- Joins a rotary table, which carries a rack on a vertical shaft, to the upright of a lift.
- Datum: the shaft's axis, x toward the lift's column.
- The table stands on top. It is 85 mm square, with four M5 screws on a 72 mm square. Its 57 mm square motor hangs down beside the shelf, its middle at x = -40.
- The upright stands on top too, from x = 47 to 72. Its lower end has M6 threads at x = 53.5 and 65.5, y = 0, and two 4 mm dowels at x = 59.5, y = ±13.
- A cable carrier is screwed on by two M4, 46 mm apart, on a face 45.5 mm behind the axis.
- Load: 300 N at the axis in normal work; up to 1400 N if the rack jams.
- Dry, room temperature. Make 20 a year.

The shelf is a short cantilever whose position sets the shaft's, so I mill it from 12 mm 6061-T6 with all vertical holes in one setting.

The weakest section is at the upright's nearer screw, 53.5 mm from the load, where a 6.6 mm hole leaves 33.4 mm of the 40 mm neck. A jam at 1400 N gives 1400 x 53.5 / (33.4 x 12² / 6) = 93 MPa, well under the alloy's yield of about 240. Normal work gives 20 MPa.

Past the neck it widens to 91 mm and carries the table on all four screws, in tapped M5 holes. A 61 mm notch, open on the side away from the column, lets the motor hang through with 2 mm to spare on each side.

The dowel holes are 4.03 mm, so the shelf slides onto the upright's dowels and goes back to the same place after service. The cable carrier's two M4 threads are in the rear edge, 3 mm clear of the table. Inner and outer corners have a 7 mm radius, and the part is anodised.

The model, in build123d:

```python
"""Table shelf.

Here x runs away from the column: the column's face is x = 0, and the shaft's axis is at x = 100, y = 0.
The rear edge is at -y, and z = 0 is the underside.
"""

from build123d import *

PITCH = {3: 0.5, 4: 0.7, 5: 0.8, 6: 1, 8: 1.25, 12: 1.75}
CORE = {3: 2.5, 4: 3.3, 5: 4.2, 6: 5, 8: 6.8, 12: 10.2}
CLEAR = {3: 3.4, 4: 4.5, 5: 5.5, 6: 6.6, 8: 9}
CAROUSEL_AT, ROD_AT = (-137, 365), (88, 301)
COLUMN_T = 25
COLUMN_AT = [(a + b) / 2 for a, b in zip(CAROUSEL_AT, ROD_AT)]
SHAFT_X = ROD_AT[0] - COLUMN_AT[0] - COLUMN_T / 2
BLOCK_H = 28
UPRIGHT_T = 25
UPRIGHT_W = 40
SHELF_T = 12
END_SCREWS = [(BLOCK_H + UPRIGHT_T / 2 + s * 6, 0) for s in (-1, 1)]
DOWEL, END_DOWELS = 4, [(BLOCK_H + UPRIGHT_T / 2, s * 13) for s in (-1, 1)]
DOWEL_SLIP = DOWEL + 0.03  # the holes that slide over an upright's two dowels
MOTOR_57 = (57, 47.14, 38.1)
TABLE = 85
TABLE_HOLES = 72
TABLE_MOTOR_X = 40
CARRIER_Y = CAROUSEL_AT[1] + TABLE / 2 + 3
CARRIER_SCREWS = (-23, 23)
Y = Vector(0, 1, 0)
Z = Vector(0, 0, 1)
UNDER = (Align.CENTER, Align.CENTER, Align.MAX)
CUT = Mode.SUBTRACT


def square_of(side, about=(0, 0)):
    return [(about[0] + a * side / 2, about[1] + b * side / 2) for a in (-1, 1) for b in (-1, 1)]


def raised(points, z):
    return [(x, y, z) for x, y in points]


def facing(way, points):
    """Places at the points whose z looks that way."""
    return [Location(Plane(origin=p, z_dir=way)) for p in points]


def holes(points, d, depth, way=Z):
    """Flat-bottomed holes into a face that looks that way."""
    with Locations(*facing(way, points)):
        Cylinder(d / 2, depth, align=UNDER, mode=CUT)


def blind_threads(points, d, depth, way=Z):
    """Tapped holes, their core drilled three pitches deeper."""
    holes(points, d, depth, way)
    holes(points, CORE[d], depth + 3 * PITCH[d], way)


def upright_holes():
    holes(raised(END_SCREWS, SHELF_T), CLEAR[6], SHELF_T)
    holes(raised(END_DOWELS, SHELF_T), DOWEL_SLIP, SHELF_T)


neck, wide, notch = UPRIGHT_W / 2, CARRIER_Y - CAROUSEL_AT[1], MOTOR_57[0] / 2 + 2
with BuildPart() as shelf:
    with BuildSketch() as outline:
        half = [(BLOCK_H, neck), (SHAFT_X - wide, neck), (SHAFT_X - wide, wide), (SHAFT_X + wide, wide), (SHAFT_X + wide, notch), (SHAFT_X + TABLE_MOTOR_X - notch, notch)]
        Polygon(*[(x, -y) for x, y in half], *half[::-1], align=None)
        fillet(outline.vertices(), 7)
    extrude(amount=SHELF_T)
    upright_holes()
    holes(raised(square_of(TABLE_HOLES, (SHAFT_X, 0)), SHELF_T), 5, SHELF_T)
    blind_threads([(SHAFT_X + x, -wide, SHELF_T / 2) for x in CARRIER_SCREWS], 4, 9, -Y)

result = shelf.part
```
